Two ears hold a buoy's instrument pod down to the frame beside it. Datum: the pod's axis.

- Pod: stainless tube, 254 outside, 2 thick. The ear is fixed to it for good.
- Frame: an upright plate, 8 thick, whose middle plane contains the axis. The ear lies flat against one face.
- One M10 bolt with 20 mm washers joins them, 156 from the axis, through an upright slot in the frame.
- A deck plate is lowered over the ears afterwards; its opening reaches 172 from the axis.
- Load: if the buoy capsizes, the 30 kg pod hangs on both ears. Doubled for waves, that is 300 N each, along the axis.
- Sea water. Needed: 50 a year.

A flat tab standing on edge is stiff in the direction of the load. It is laser-cut from 6 mm 316 plate, tumbled and welded to the tube.

The load acts 156 − 127 = 29 from the weld. With a height of 40 the section has 6 × 40² / 6 = 1,600 mm³, so 300 N gives 5 MPa. The height is there for the thin tube, not for the ear: it spreads the pull over 40 of weld on a wall of only 2.

The ear ends at 168, which keeps 4 clear of the deck plate's opening and still puts 12 of metal beyond the bolt's middle, more than the washer's radius of 10. The outer corners are rounded to 10. The hole is a plain 11, since the frame's slot already takes up differences in height.

The model, in FreeCAD:

```python
"""Pod ear, lying flat.

x is the distance from the pod's axis, and y runs along that axis from the bolt's middle.
z = 0 is the face that lies against the frame, 4 from the axis.
"""

import FreeCAD as App
import Part
from FreeCAD import Vector

PLATE_T = 6  # thickness of the ear's plate
POD_BOLT_X = 156
M10_HOLE = 11
POD_D = 254
POD_EAR_H, POD_EAR_END = 40, 168

ear = Part.makeBox(POD_EAR_END - POD_D / 2, POD_EAR_H, PLATE_T, Vector(POD_D / 2, -POD_EAR_H / 2, 0))

# upright edges at the outer end
corners = [
    e for e in ear.Edges
    if abs(e.CenterOfMass.x - POD_EAR_END) < 0.001 and abs(e.CenterOfMass.z - PLATE_T / 2) < 0.001
]
ear = ear.makeFillet(10, corners)

ear = ear.cut(Part.makeCylinder(M10_HOLE / 2, PLATE_T + 2, Vector(POD_BOLT_X, 0, -1)))

result = ear
Part.show(result)
```
